This plate carries a printer's electronics, 2.3 kg, and goes in and out of the cabinet with them through an opening at y −165 to 40, z 85 to 675 (mm from the mast's centre and the deck). It rests on M4 pillars, which stand 4.8 out of the cabinet's wall, at (−75, 99), (−75, 341), (25, 341), (−75, 661) and (25, 661). In front, a motor fills y −30 to 30 up to z 288, its cables leaving upwards. Units, by centre and threads: 48 V supply (−99, 220), M4 on 50 x 150; 24 V supply (−112, 430), M3 78 apart; two drives (−38, 410) and (4, 410), M3 98 apart; stepper driver (−12, 502), M3 30 apart; contactor (−20, 558), M3 25 apart, all upright pairs. Boards: (−110, 590), M3 on 92 x 112, and (−10, 620), M3 on 82 x 58. 300 a year.

Everything has to pass the opening on one plate, so its outline follows the opening: 201 x 580 mm, with 2 mm free at each side and 5 mm at top and bottom. The lower corner is cut away below z 320 and behind y −35. That clears the motor by 5 mm at its side and leaves 32 mm above it for its cables.

The units are screwed on from the back, since their threads are in their bases. The pillars hold the plate 4.8 mm off the wall, which leaves room for those screw heads, 2.2 mm high at most. The boards stand on pressed-in standoffs, so they get 4.2 mm holes.

A flat 2 mm sheet of 5052 carries 2.3 kg on five points without flanges, and flanges would only take space from the opening. One laser cut makes outline and holes, and the plate is clear anodised. Anodising insulates, so on plain screws alone the plate would not be surely earthed, and 230 V cores run across it to the supplies and the contactor: a loose one could leave it live. The pillar screw at (25, 661) therefore has an M4 toothed washer, 0.5 mm thick, under its head. It bites through to the metal and earths the plate through screw and pillar to the cabinet. The screw is an M4 x 6, so 3.5 mm of it still hold in the pillar. The designer of the cabinet's back is asked to keep that pillar's thread free of paint, and the washer has to go back whenever the plate does.

The model, in FreeCAD:

```python
"""Electronics plate. y and z are measured as in the brief; x runs from the cabinet's middle towards the opening."""

import FreeCAD as App
import Part
from FreeCAD import Vector

RIGHT = Vector(1, 0, 0)
BOTH = (-1, 1)


def square(side, other=None):
    return [(a * side / 2, b * (other or side) / 2) for a in BOTH for b in BOTH]


CLEARANCE = {3: 3.4, 4: 4.5, 5: 5.5, 6: 6.6, 8: 9}
STANDOFF_D = {3: 4.2, 4: 7.1}
CAB_RECESS = -30
HATCH = (-165, 40, 85, 675)
MOUNT_X, MOUNT_T = CAB_RECESS + 6, 2
UNITS = {"Motor supply": (124, 225, 41, [(-99, 220)]), "Logic supply": (97, 159, 30, [(-112, 430)]), "Servo drive": (34, 118, 50, [(-38, 410), (4, 410)]),
         "Stepper driver": (86, 50, 21, [(-12, 502)]), "Contactor": (58, 45, 48, [(-20, 558)])}
UNIT_HOLES = {name: (3, [(0, s * (h / 2 - 10)) for s in BOTH]) for name, (_, h, _, _) in UNITS.items()}
UNIT_HOLES |= {"Motor supply": (4, square(50, 150)), "Logic supply": (3, [(0, -39), (0, 39)])}
UNIT_SCREWS = [(d, [(y + u, z + v) for y, z in UNITS[name][3] for u, v in holes]) for name, (d, holes) in UNIT_HOLES.items()]
MOUNT_SCREWS = (4, [(-75, 99), (-75, 341), (25, 341), (-75, 661), (25, 661)])  # a toothed washer under the last one's head earths the plate
PRINT_BOARD = (100, 120)
STOP_BOARD = (90, 66)
BOARD_EDGE = 4
PRINT_BOARD_AT, STOP_BOARD_AT = (-110, 590), (-10, 620)


def rounds(d, places):
    """A cylinder through the plate at each (y, z) place."""
    return [Part.makeCylinder(d / 2, MOUNT_T + 2, Vector(MOUNT_X - 1, y, z), RIGHT) for y, z in places]


def board_screws(size, place):
    return [(place[0] + u, place[1] + v) for u, v in square(size[0] - 2 * BOARD_EDGE, size[1] - 2 * BOARD_EDGE)]


front, back, low, high = HATCH[0] + 2, HATCH[1] - 2, HATCH[2] + 5, HATCH[3] - 5
points = [(front, low), (-35, low), (-35, 320), (back, 320), (back, high), (front, high)]
outline = Part.makePolygon([Vector(MOUNT_X, y, z) for y, z in points + points[:1]])
plate = Part.Face(outline).extrude(RIGHT * MOUNT_T)
corners = [e for e in plate.Edges if abs(e.BoundBox.XLength - MOUNT_T) < 0.01]
plate = plate.makeFillet(4, corners)

cutters = []
for d, places in UNIT_SCREWS + [MOUNT_SCREWS]:
    cutters += rounds(CLEARANCE[d], places)
cutters += rounds(STANDOFF_D[3], board_screws(PRINT_BOARD, PRINT_BOARD_AT) + board_screws(STOP_BOARD, STOP_BOARD_AT))

result = plate.cut(cutters)
Part.show(result)
```
